Please design the chassis plate of a small indoor robot car. Everything else bolts to it. Origin at its middle, x along the car, y across, in mm.

- Four motor brackets stand on top, feet 14.3 (x) by 4.5, centred at x ±45, y ±33.05. Two M3 screws from below hold each, 8 apart along x. Only these screws set the wheels' track and toe.
- Four M3 standoffs: x ±36, y ±25.
- Battery holder: two M3 screws at x −1.5, y ±15.
- Users add sensors with M3 screws, mainly at the car's ends.

The wheels carry 4 N on each side of the car, at up to 84 from the middle. Their inner faces are at y ±61. We have a moulding shop and a small board shop. We need 5,000 a year.

The plate must hold four wheels in line and stay cheap. It is a flat sheet of 1.6 mm copper-free FR4, drilled and routed in the board shop, so it needs no tool of its own.

At 108 by 88 mm it reaches under each bracket's whole foot: the foot ends at x 52.1 and the bowed edge there is at 52.7. The bracket screws sit in close 3.1 mm eyes, which leave an M3 screw 0.1 mm of play and so fix track and toe. Standoff and holder holes are 3.2 mm.

The slots are 3.3 mm wide and pass M3 anywhere along their length. One across each end, at x ±49, serves the add-ons.

Slots weaken the sheet. The worst-loaded line along the car keeps about 37 mm of material. The moment is at most 4 N × 84 mm = 336 N mm, which gives 21 MPa on average, low for this laminate. Stiffness sets the thickness, since 1.0 mm would bend four times as far.

The model, in build123d:

```python
"""Plate."""

from build123d import *

WHEELBASE = 130
GEARBOX_Y = 44.7
CORNERS = [("front left", -1, -1, 27), ("front right", -1, 1, 193), ("rear right", 1, 1, 21), ("rear left", 1, -1, 18)]
M3_CLEAR = 3.2
PLATE_L = 108
PLATE_W = 88
PLATE_T = 1.6
PLATE_BOW, PLATE_CORNER, SLOT_W = 2, 5, 3.3
POST_X = 36
POST_Y = 25
CABLE_HOLE = (36, 16.5, 4.8)
END_SLOT, SIDE_SLOT = 9.5, 9
BRACKET_SLOTS = ((14.5, 30.5), (19.5, 30.5))
BRACKET_EYE = 3.1  # each of these slots ends under the bracket in a close eye for its screw, which sets track and toe
KINKED_SLOT = ((41, 13), (41, 9.5), (35, 3.5))
SIDE_SLOTS = ((39.3, 14, 34), (32.5, 3, 22))
DECK_SLOTS = ((0, 7, 27), (7.5, 3, 27), (15, 10, 27), (23, 3, 27))  # under the holder
BRACKET_T = 4.5
FOOT_PITCH = 8
CASE_T = 18.8
MOUNT_X = -20
BRACKET_X, BRACKET_Y = WHEELBASE / 2 + MOUNT_X, GEARBOX_Y - CASE_T / 2 - BRACKET_T / 2
HOLDER_X = -1.5
HOLDER_SCREW_Y = 15
QUADRANTS = [(sx, sy) for _, sx, sy, _ in CORNERS]


def plate_slots():
    """The centre line of each slot."""
    outer, inner = BRACKET_X + FOOT_PITCH / 2, BRACKET_X - FOOT_PITCH / 2
    quarter = [[(x, a), (x, b)] for x, (a, b) in zip((outer, inner), BRACKET_SLOTS)]
    quarter += [list(KINKED_SLOT)] + [[(a, y), (b, y)] for y, a, b in SIDE_SLOTS + DECK_SLOTS]
    quarter += [[(outer, -END_SLOT), (outer, END_SLOT)], [(-SIDE_SLOT, SIDE_SLOTS[0][0]), (SIDE_SLOT, SIDE_SLOTS[0][0])]]
    lines = {frozenset(line): line for sx, sy in QUADRANTS for line in ([(sx * x, sy * y) for x, y in q] for q in quarter)}
    return list(lines.values())


def plate_holes():
    """x, y and diameter of each round hole."""
    holes = [(sx * x, sy * y, d) for x, y, d in ((POST_X, POST_Y, M3_CLEAR), CABLE_HOLE) for sx, sy in QUADRANTS]
    holes += [(sx * BRACKET_X + side * FOOT_PITCH / 2, sy * BRACKET_Y, BRACKET_EYE) for sx, sy in QUADRANTS for side in (-1, 1)]
    return holes + [(HOLDER_X, side * HOLDER_SCREW_Y, M3_CLEAR) for side in (-1, 1)]


def plate_outline():
    x, y = PLATE_L / 2 - PLATE_BOW, PLATE_W / 2
    with BuildSketch(mode=Mode.PRIVATE) as outline:
        with BuildLine():
            for s in (-1, 1):
                ThreePointArc((s * x, -y), (s * PLATE_L / 2, 0), (s * x, y))
                Line((-x, s * y), (x, s * y))
        make_face()
        fillet(outline.vertices(), PLATE_CORNER)
    return outline.sketch


with BuildPart() as plate:
    with BuildSketch():
        add(plate_outline())
        for line in plate_slots():
            for a, b in zip(line, line[1:]):
                SlotCenterPoint((Vector(a) + Vector(b)) / 2, b, SLOT_W, mode=Mode.SUBTRACT)
        for x, y, d in plate_holes():
            with Locations((x, y)):
                Circle(d / 2, mode=Mode.SUBTRACT)
    extrude(amount=PLATE_T)

result = plate.part
```
